This part closes the free end of a ball screw stage and steadies the screw there. 10,000 are needed a year. Positions are from the rail's end face, its centre line and its underside.

- Rail: 60 wide, 29 high. M3 threads, 6 deep, at x = ±26, heights 10.5 and 25. Dowels of 3 mm at x = ±26.5, height 17.5, stand out 5.
- Screw axis at height 21. Its bearing, 11 outside and 5 wide, lies 3 to 8 behind the face and must float lengthwise.
- The part must shift 0.2 any way before it is tightened, since the screw sets its position.
- A buffer plugs in on the axis from the rail's side: spigot 13.2 across for a tight fit in 13, 2.5 long, with a 14 bead starting 1.3 in.
- The rail's right side locates on a shoulder at x = 29.8, up to height 6; stay behind it.
- The load passes over at height 33.
- A stalled screw pushes the buffer with 1.1 kN.
- Carry a 29 x 4.5 label, protected from rubbing.

Ten thousand a year pays for a die, so I cast it in A380, 11 mm thick, with 1.5 degrees of draft. Only the face with its edges, the bores and the holes are machined, all in one set-up so that they stay square to each other.

Screw and dowel holes are 3.4 mm, which gives the 0.2 mm of float each way. The bore is plain, so the bearing can move lengthwise. In front of it a 13 mm seat has a 14 mm groove for the buffer's bead.

The screw heads sit in notches 5 mm deep, over 6 mm of metal. At 1.1 kN each upper screw takes about 400 N and each lower one about 150 N, since the push at height 21 lies nearer the upper pair. The flanks draw in from 59.6 to 58 mm low down, so the housing stays behind the shoulder even when it has shifted. Pockets on the rail's side leave a 3.5 mm floor, 2.9 behind the label, and keep the walls even. The top is level with the rail, below the load, and the label lies in a recess 0.6 mm deep.

The part in FreeCAD (millimetres):

```python
"""Idle housing."""

import math
import FreeCAD as App
import Part
from FreeCAD import Vector

CLEAR = {2.5: 2.9, 3: 3.4, 5: 5.5}  # ISO 273 medium
POINT_ANGLE = 118
LEAD_IN = 0.3
RAIL_H = 29
AXIS_Z = 21
CAST_DRAFT, CORE_DRAFT, CAST_STOCK = 1.5, 3, 0.4  # degrees outside and in pockets; stock on machined faces
CAST_R, CAST_EDGE_R = 1.5, 0.8
FLANGE_T, FLANGE_W, FLANGE_CHAMFER, EDGE_BREAK = 11, 59.6, 1.2, 0.4
FLANGE_RELIEF = 0.8  # the flanks draw in low down, and stay behind the rail's datum band
FIX_X = 26
FIX_Z = (10.5, 25)
FIX_GRIP = 6
NOTCH_R, NOTCH_FILLET = 3.5, 0.3
DOWEL_L = 10
DOWEL_X = 26.5
DOWEL_Z = 17.5
DOWEL_SEAT_D = CLEAR[3]
SPIGOT_D = 13
BEAD_D, BEAD_FROM, BEAD_GROOVE_W = 14, 1.3, 1.5  # the spigot's bead snaps into a groove
IDLE_BOTTOM = 2
LABEL_W, LABEL_H, LABEL_Z, LABEL_DEPTH, LABEL_R = 30, 5, 9, 0.6, 0.8
IDLE_BEARING = (5, 11, 5, 6.9)  # 685: bore, outside, width, over the inner ring
IDLE_MOUTH = 1.2  # the bore's outer lead-in is cast so deep
IDLE_FLOOR = 3.5  # pockets on the rail's side keep the walls even
IDLE_POCKET, IDLE_BAY, IDLE_SUMP = (15, 15.5, 10.5, 22), (19, 17.7, 8.6, 5), (0, 8.5, 14.5, 8)  # x, z, width, height
SIDES = (-1, 1)
FIX_HOLES = [(side * FIX_X, z) for side in SIDES for z in FIX_Z]
DOWELS = [(side * DOWEL_X, DOWEL_Z) for side in SIDES]


def across(y):
    """The plane square to the rail at y, drawn in x and height; it faces the idle end."""
    return App.Placement(Vector(0, y, 0), App.Rotation(Vector(1, 0, 0), 90))


def behind(y):
    """The same plane facing the drive end; its first coordinate is -x."""
    return across(y) * App.Placement(Vector(0, 0, 0), App.Rotation(Vector(0, 1, 0), 180))


def placed(shape, plane, x=0, z=0):
    """A shape moved from XY to a point of a plane."""
    return shape.transformed((plane * App.Placement(Vector(x, z, 0), App.Rotation())).toMatrix())


def both_sides(half):
    """An outline from the corners of its right half."""
    return [*half, *((-x, z) for x, z in reversed(half))]


def point_length(d):
    return d / 2 / math.tan(math.radians(POINT_ANGLE / 2))


def turned(*profile):
    """A solid of revolution about z from (diameter, z) corners."""
    points = [Vector(d / 2, 0, z) for d, z in profile]
    face = Part.Face(Part.makePolygon(points + points[:1]))
    return face.revolve(Vector(0, 0, 0), Vector(0, 0, 1), 360)


def drilled(d, depth, mouth=0):
    """What a drill takes out below z = 0, with a 90 degree countersink of diameter mouth."""
    top = [(mouth, 0), (d, (d - mouth) / 2)] if mouth else [(d, 0)]
    return turned((0, 0), *top, (d, -depth), (0, -depth - point_length(d)))


def rectangle(x, z, w, h):
    """The counterclockwise corners of a rectangle about (x, z)."""
    return [(x - w / 2, z - h / 2), (x + w / 2, z - h / 2), (x + w / 2, z + h / 2), (x - w / 2, z + h / 2)]


def ring(corners, radius, inset):
    """A wire through counterclockwise corners, rounded by radius and then drawn in by inset."""
    points = [Vector(x, y, 0) for x, y in corners]
    bends = []
    for before, corner, after in zip(points[-1:] + points[:-1], points, points[1:] + points[:1]):
        a, b = (corner - before).normalize(), (after - corner).normalize()
        na, nb = Vector(-a.y, a.x, 0), Vector(-b.y, b.x, 0)
        inward = (na + nb) * (1 / (1 + na.dot(nb)))
        if radius:
            r = radius if a.x * b.y > a.y * b.x else -radius  # negative in hollow corners
            centre = corner + inward * r
            r -= inset
            bends.append([centre - na * r, centre - (na + nb).normalize() * r, centre - nb * r])
        else:
            bends.append([corner + inward * inset])
    edges = []
    for bend, following in zip(bends, bends[1:] + bends[:1]):
        if radius:
            edges.append(Part.Arc(*bend).toShape())
        edges.append(Part.LineSegment(bend[-1], following[0]).toShape())
    return Part.Wire(edges)


def slot(x, z, length, r):
    """A wire round a slot about (x, z), length from centre to centre."""
    left, right = x - length / 2, x + length / 2
    return Part.Wire([
        Part.LineSegment(Vector(left, z - r, 0), Vector(right, z - r, 0)).toShape(),
        Part.Arc(Vector(right, z - r, 0), Vector(right + r, z, 0), Vector(right, z + r, 0)).toShape(),
        Part.LineSegment(Vector(right, z + r, 0), Vector(left, z + r, 0)).toShape(),
        Part.Arc(Vector(left, z + r, 0), Vector(left - r, z, 0), Vector(left, z - r, 0)).toShape(),
    ])


def idle_outline():
    x, low, c = FLANGE_W / 2, FLANGE_W / 2 - FLANGE_RELIEF, FLANGE_CHAMFER
    return both_sides([(low - c, IDLE_BOTTOM), (low, IDLE_BOTTOM + c), (x, FIX_Z[0]), (x, RAIL_H - c), (x - c, RAIL_H)])


def edges_at(solid, z):
    return [e for e in solid.Edges if abs(e.CenterOfMass.z - z) < 0.01]


def drafted(outline, height, draft, radius=0):
    """An outline, given as a function of its inset, drawn up from z = 0 with draft, its far edges rounded."""
    far = outline(height * math.tan(math.radians(draft)))
    far.translate(Vector(0, 0, height))
    solid = Part.makeLoft([outline(0), far], True, True)
    if radius:
        solid = solid.makeFillet(radius, edges_at(solid, height))
    return solid


def screw_notches():
    """Room for the heads of the idle housing's screws: the upper ones lie open to the top too."""
    notches = []
    for side in SIDES:
        x = side * (FIX_X + NOTCH_R)
        upper = rectangle(x, FIX_Z[1] + NOTCH_R, 4 * NOTCH_R, 4 * NOTCH_R)
        for outline in (
            lambda inset: slot(x, FIX_Z[0], 2 * NOTCH_R, NOTCH_R - inset),
            lambda inset: ring(upper, NOTCH_R, inset),
        ):
            notches.append(drafted(outline, FLANGE_T - FIX_GRIP, CAST_DRAFT, NOTCH_FILLET))
    return notches


def idle_pockets():
    """One each side of the bearing, with a bay toward the dowel, and one under it."""
    pocket, bay = rectangle(*IDLE_POCKET), rectangle(*IDLE_BAY)
    right = pocket[1][0]
    one = [*pocket[:2], (right, bay[1][1]), bay[1], bay[2], (right, bay[2][1]), *pocket[2:]]
    other = [(-x, z) for x, z in reversed(one)]
    depth = FLANGE_T + CAST_STOCK - IDLE_FLOOR
    return [
        drafted(lambda inset: ring(corners, CAST_R, inset), depth, CORE_DRAFT, CAST_EDGE_R)
        for corners in (one, other, rectangle(*IDLE_SUMP))
    ]


def idle_core_pin():
    """Cores the spigot's seat and the bearing's bore, from the rail's side."""
    seat, bore, lean = SPIGOT_D - 2 * CAST_STOCK, IDLE_BEARING[1] - 2 * CAST_STOCK, 2 * math.tan(math.radians(CORE_DRAFT))
    step, end = BEAD_FROM + BEAD_GROOVE_W, FLANGE_T + CAST_STOCK - IDLE_MOUTH
    return turned((0, 0), (seat, 0), (seat - lean * step, step), (bore, step), (bore - lean * (end - step), end), (0, end))


def idle_casting():
    """As it leaves the die, which opens along the screw and parts at the face that meets the rail."""
    mouth, length = IDLE_BEARING[1] + 2 * LEAD_IN, FLANGE_T + CAST_STOCK
    casting = drafted(lambda inset: ring(idle_outline(), 0, inset), length, CAST_DRAFT)
    casting = casting.makeChamfer(EDGE_BREAK, edges_at(casting, length))
    casting = placed(casting, across(CAST_STOCK))
    for notch in screw_notches():
        casting = casting.cut(placed(notch, behind(-FLANGE_T)))
    casting = casting.cut(placed(label(), behind(-FLANGE_T), 0, LABEL_Z))
    lead_in = Part.makeCone(mouth / 2, mouth / 2 - IDLE_MOUTH, IDLE_MOUTH)
    casting = casting.cut(placed(lead_in, behind(-FLANGE_T), 0, AXIS_Z))
    for pocket in idle_pockets():
        casting = casting.cut(placed(pocket, across(CAST_STOCK)))
    return casting.cut(placed(idle_core_pin(), across(CAST_STOCK), 0, AXIS_Z))


def label():
    corners = rectangle(0, 0, LABEL_W, LABEL_H)
    return drafted(lambda inset: ring(corners, LABEL_R, inset), LABEL_DEPTH, 3 * CORE_DRAFT)


def dowel_seat(length):
    return drilled(DOWEL_SEAT_D, length, DOWEL_SEAT_D + 2 * LEAD_IN)


def spigot_seat():
    """The spigot's seat below z = 0, with its lead-in and the bead's groove."""
    end = BEAD_FROM + BEAD_GROOVE_W
    return turned(
        (0, 0), (SPIGOT_D + 2 * LEAD_IN, 0), (SPIGOT_D, -LEAD_IN), (SPIGOT_D, -BEAD_FROM),
        (BEAD_D, -BEAD_FROM), (BEAD_D, -end), (0, -end),
    )


def through(d, x, z):
    """A hole right through the flange."""
    return Part.makeCylinder(d / 2, FLANGE_T + 2, Vector(x, 1, z), Vector(0, -1, 0))


housing = idle_casting()
housing = housing.cut(Part.makeBox(2 * FLANGE_W, CAST_STOCK + 1, 2 * RAIL_H, Vector(-FLANGE_W, 0, -RAIL_H / 2)))
rail_face = max(housing.Faces, key=lambda f: f.CenterOfMass.y)
housing = housing.makeChamfer(EDGE_BREAK, rail_face.OuterWire.Edges)
housing = housing.cut(through(IDLE_BEARING[1], 0, AXIS_Z))
housing = housing.cut(placed(spigot_seat(), behind(0), 0, AXIS_Z))
for x, z in FIX_HOLES:
    housing = housing.cut(through(CLEAR[3], x, z))
for x, z in DOWELS:
    housing = housing.cut(placed(dowel_seat(DOWEL_L / 2 + LEAD_IN), behind(0), x, z))

result = housing
Part.show(result)
```
